In a servo's gear train, this small gear carries a wheel and drives the next one. Heights are from the pad that it turns on.

1. It turns freely on a fixed, hardened 1.2 mm pin, greased, at up to 3,700 rpm in both directions.
2. It carries a wheel with a 2.8 mm H7 bore, 0.8 mm thick, from 0.1 to 0.9 mm, and takes 9 mN m from it at stall.
3. It drives a wheel of 35 teeth, module 0.3, 20 degrees, shift -0.75, whose face lies from 2.9 to 3.7 mm. The centres are 6.35 mm apart, and the reduction is 4.3 to 4.5.
4. Another gear rests on its top, at 4.0 mm.
5. It works from -20 to +60 °C, and 100,000 are needed a year.

At this speed the bearing matters as much as the teeth. There is no room for a separate bush, so the pinion is phosphor bronze and runs directly on the pin.

The reduction gives 8 teeth. A shift of +0.4 limits undercut and puts the root at 1.89 mm, 0.33 mm outside the bore.

The blank is turned and reamed, then hobbed right through on its bore. The lowest 0.9 mm of the teeth is turned down to 2.835 mm. These stubs press into the wheel with 0.035 mm of grip, and the full teeth above form its shoulder. The stub stands out 0.1 mm below the wheel, so the bronze touches the pad and the wheel doesn't.

Pressing closes the bore by an estimated 0.025 mm at most. The bore is therefore 1.24 mm, which still leaves about 0.015 mm to run in.

The model, in CadQuery:

```python
"""First pinion."""

from math import acos, cos, degrees, pi, radians, sin, tan
import cadquery as cq

MODULE, PRESSURE_ANGLE = 0.3, 20
PINION_TEETH = (8, 0.4, 3.2, 0)
LAST_TEETH = (14, 0.3, 4.95, 0.02)
GEARS = {
    1: dict(pinion=PINION_TEETH, length=4, bore=1.24, face=0.8, seat=2.8, grip=0.035),
    2: dict(pinion=PINION_TEETH, length=3.2, bore=1.23, face=0.8, seat=2.8, grip=0.04),
    3: dict(pinion=LAST_TEETH, length=4.7, bore=1.22, face=1.8, seat=4.2, grip=0.04),
}
STUB_PROUD = 0.1
BREAK = 0.1


def tip_d(teeth):
    return teeth[2]


def polar(radius, turn):
    return radius * cos(radians(turn)), radius * sin(radians(turn))


def gear_outline(teeth):
    """Involute teeth, the first centred on +x. They run a little past the tip circle, which the blank sets."""
    count, shift, tip, thinning = teeth
    angle = radians(PRESSURE_ANGLE)
    pitch_r, root_r, end_r = MODULE * count / 2, MODULE * (count / 2 - 1.25 + shift), tip / 2 + MODULE / 20
    thickness = MODULE * (pi / 2 + 2 * shift * tan(angle)) - thinning

    def flank(r):
        roll = acos(min(pitch_r * cos(angle) / r, 1))
        return degrees(thickness / (2 * pitch_r) + tan(angle) - angle - tan(roll) + roll)

    radii = [root_r + (end_r - root_r) * k / 5 for k in range(6)]
    outline = cq.Workplane("XY").moveTo(*polar(root_r, -flank(root_r)))
    for turn in (360 * k / count for k in range(count)):
        rising, falling = ([polar(r, turn + side * flank(r)) for r in radii] for side in (-1, 1))
        outline = (
            outline.spline(rising[1:], includeCurrent=True)
            .lineTo(*falling[-1])
            .spline(falling[-2::-1], includeCurrent=True)
            .threePointArc(polar(root_r, turn + 180 / count), polar(root_r, turn + 360 / count - flank(root_r)))
        )
    return outline.close()


def turned(profile):
    """A solid of revolution about z from (radius, height) corners."""
    return cq.Workplane("XZ").polyline(profile).close().revolve(360, (0, 0), (0, 1))


def pinion_profile(number):
    gear = GEARS[number]
    r, stub, tip, shoulder = gear["bore"] / 2, (gear["seat"] + gear["grip"]) / 2, tip_d(gear["pinion"]) / 2, gear["face"] + STUB_PROUD
    return [(r + BREAK, 0), (stub - BREAK, 0), (stub, BREAK), (stub, shoulder), (tip, shoulder), (tip, gear["length"]), (r, gear["length"]), (r, BREAK)]


def toothed(profile, teeth):
    return turned(profile).intersect(gear_outline(teeth).extrude(max(z for _, z in profile)))


number = 1

result = toothed(pinion_profile(number), GEARS[number]["pinion"])
```
